The last metal to part when an SF6 breaker opens is a fixed 18 mm pin and the moving contact that grips it all round, and an arc of up to 31.5 kA then burns between them. This contact stands in a copper cup 27.1 mm wide and 4 mm deep, whose floor is the zero for heights: the closed pin's tip, rounded over 7 mm, is at 7 mm and may overrun to 3 mm, contact must last for at least the first 25 mm of opening, and a surrounding hood has a 29 mm bore and a roof at 44 mm. Hot gas must be able to leave downward through the middle; the contact meets the pin at about 2.2 m/s for 6,000 operations, and 900 parts are needed a year.

A contact that draws an arc needs tungsten against burning and copper for the current. I have a tungsten-copper sleeve pressed, sintered and infiltrated, then turn it and slit it into eight fingers that spring onto the pin. In one piece, it has no seam near the arc.

The fingers are 2 mm thick, between 23 and 27 mm diameter, which leaves 1 mm to the hood. The 1 mm slits start at 5 mm, just above the cup, so the ring that is brazed there stays whole.

Toward the mouth the fingers thicken inward to a land of 17.5 mm bore. The 18 mm pin spreads each by 0.25 mm, and I estimate a grip of 35 N a finger, still to be tested. The land lies from 36 to 40 mm, and the rounded mouth above it ends at 43 mm, 1 mm under the hood's roof. After 25 mm of opening the pin's full thickness begins at 7 + 7 + 25 = 39 mm, so the fingers still hold it, on the last 1 mm of the land. Its thick nose gives metal to burn away, and a 3 mm radius leads the pin in.

CAD program (build123d, mm):

```python
"""Arcing tulip. Self-sprung arcing fingers, 35 N each at 250 MPa. They are slit from one sleeve of W-Cu 70/30, so no seam lies near the arc."""

from math import dist
from build123d import *

PUFFER_D = 100
TULIP_H = 43
TULIP_FINGERS = 8
TULIP_T = 2
TULIP_GRIP = 0.25
TULIP_SLITS = (1, 5)
TULIP_BORE = 23
TULIP_HEAD, TULIP_LAND = 14, 7  # so far below their ends the fingers thicken, and bear on the pin
ARC_PIN_D = 18
ON_BASE = (Align.CENTER, Align.CENTER, Align.MIN)


def outline(*points, plane=Plane.XY):
    """A closed outline through (u, v) or (u, v, corner radius); a negative radius is a chamfer."""
    with BuildSketch(plane) as sketch:
        Polygon(*[p[:2] for p in points], align=None)
        for radius in sorted({p[2] for p in points if any(p[2:])}):
            spots = [p[:2] for p in points if p[2:] == (radius,)]
            (fillet if radius > 0 else chamfer)([v for v in sketch.vertices() if any(dist((v.X, v.Y), s) < 1e-4 for s in spots)], abs(radius))
    return sketch.sketch


def turn(*points, mode=Mode.ADD):
    """Revolves a half section of (radius, z) or (radius, z, corner radius) about z."""
    revolve(outline(*points, plane=Plane.XZ), Axis.Z, mode=mode)


def slit(count, width, start, end):
    """Saw cuts across the axis that leave count fingers."""
    with Locations(*[Pos(0, 0, start) * Rot(0, 0, 360 * (k + 0.5) / count) for k in range(count // 2)]):
        Box(PUFFER_D, width, end - start, align=ON_BASE, mode=Mode.SUBTRACT)


grip, bore, back = ARC_PIN_D / 2 - TULIP_GRIP, TULIP_BORE / 2, TULIP_BORE / 2 + TULIP_T
with BuildPart() as tulip:
    turn((bore, 0), (back, 0), (back, TULIP_H, 1.5), (grip, TULIP_H, 3), (grip, TULIP_H - TULIP_LAND), (bore, TULIP_H - TULIP_HEAD))
    slit(TULIP_FINGERS, *TULIP_SLITS, TULIP_H)

result = tulip.part
```
